Between two tines of a grapple jaw, a cross tube and a floor plate need a third member that closes them into a torsion box. 150 a year.

Datum: the tube axis and the middle of the bay; x runs down the jaw's 25 degree slope, y square to it.
- Tube: 50 mm outside, 26 mm bore.
- Tines: faces 135 mm apart.
- Floor: 5 mm plate, its top at y = -20, ending at x = 93.5.
- Inner arm: 20 mm thick, from 7.5 to 27.5 mm toward the jaw's middle.
- Outer arm: 12 mm thick, from 50 to 62 mm the other way.
- Both arms run out to x = 42 and stand up to y = 33, so they cross this part.
- A 15 mm rib, from 16.5 to 31.5 mm the other way, has its top at y = 22 and must be joined to this part.
- Torque along the tube: 11.4 kNm, shared with the tube.
- Wet, dirty outdoor use.

A closed box is far stiffer in torsion than an open plate, so this part has to run from the tube, over the top and down to the floor's end. One bent sheet does it with no seam at the nose: 5 mm S355, laser-cut, then bent once through 135 degrees at 12 mm inside radius.

The flat lies 22 mm above the tube axis, on top of the rib, and meets the tube there. The 30 mm lip comes back under and ends at the floor's edge, where one weld closes the box.

The box encloses about 4,500 mm² and takes some 73% of the torque, the tube the rest: 0.73 × 11.4 kNm / (2 × 4,500 × 5) = 185 MPa of shear, against 205 at yield.

The sheet is 135 mm wide, to fit between the tines. A 20.4 mm slot lets the inner arm through with 0.2 mm a side for welding. At the outer arm the notch runs out to the edge, because only a 5.3 mm strip would be left beside the tine. Both notches end 42 mm from the tube axis, where the arms end.

The part in build123d (millimetres):

```python
"""Front brace."""

from math import cos, radians, sin, sqrt
from build123d import *

WELD_GAP = 0.2                     # a side, where one piece is slid into another and welded
SIDE_Y, SIDE_T = 110, 8
BUSH_FLANGE_T = 2
END_PLAY = 1                                                                          # a side
INNER_ARM_Y, INNER_ARM_T, OUTER_ARM_T = 47.5, 20, 12
SLEEVE_Y = INNER_ARM_Y + INNER_ARM_T + END_PLAY + BUSH_FLANGE_T
SLEEVE_COLLAR_T = 4
SLEEVE_L = SIDE_Y + SIDE_T + SLEEVE_COLLAR_T - SLEEVE_Y
OUTER_ARM_Y = SLEEVE_Y + SLEEVE_L + BUSH_FLANGE_T + END_PLAY


def polar(radius, angle, centre=(0, 0)):
    return centre[0] + radius * cos(radians(angle)), centre[1] + radius * sin(radians(angle))


TINE_T, TINE_PITCH = 15, 150
TUBE_D = 50
BRACE_T = 5
BRACE_LIFT = 22
BRACE_NOSE = 106
BRACE_R = 12
BRACE_BEND = 135
BRACE_LIP = 30
BRACE_START = sqrt((TUBE_D / 2 + 0.05) ** 2 - BRACE_LIFT ** 2)
BRACE_W = TINE_PITCH - TINE_T
ARM_TAIL = 42


def brace(bay, arms):
    """A plate with a turned-under nose between two tines; bay: its middle; arms: (from, to) of those that it is notched for."""
    centre, turn = (BRACE_NOSE, BRACE_LIFT - BRACE_R), 90 - BRACE_BEND
    with BuildPart() as part:
        with BuildSketch():
            with BuildLine():
                ends = []
                for r in (BRACE_R, BRACE_R + BRACE_T):
                    start, end = (BRACE_START, centre[1] + r), polar(BRACE_LIP, turn - 90, polar(r, turn, centre))
                    Line(start, polar(r, 90, centre))
                    CenterArc(centre, r, turn, BRACE_BEND)
                    Line(polar(r, turn, centre), end)
                    ends.append((start, end))
                for a, b in zip(*ends):
                    Line(a, b)
            make_face()
        extrude(amount=BRACE_W / 2, both=True)
        for a, b in brace_notches(bay, arms):
            with Locations((0, BRACE_LIFT, (a + b) / 2)):
                Box(2 * ARM_TAIL, 3 * BRACE_T, b - a, mode=Mode.SUBTRACT)
    return part.part


def brace_notches(bay, arms):
    return [(a - bay - WELD_GAP, b - bay + WELD_GAP) for a, b in arms]


INNER_ARM_SPAN, OUTER_ARM_SPAN = (INNER_ARM_Y, INNER_ARM_Y + INNER_ARM_T), (OUTER_ARM_Y, OUTER_ARM_Y + OUTER_ARM_T)


def across(spans):
    return [(-b, -a) for a, b in spans]


SHORT_JAW_SPANS = [INNER_ARM_SPAN, (OUTER_ARM_Y, TINE_PITCH)]
BRACES = {"front_brace": (-TINE_PITCH / 2, across(SHORT_JAW_SPANS)), "back_brace": (TINE_PITCH / 2, SHORT_JAW_SPANS),
          "front_wing_brace": (TINE_PITCH, [OUTER_ARM_SPAN]), "back_wing_brace": (-TINE_PITCH, across([OUTER_ARM_SPAN])),
          "middle_brace": (0, [INNER_ARM_SPAN, *across([INNER_ARM_SPAN])])}

result = brace(*BRACES['front_brace'])
```
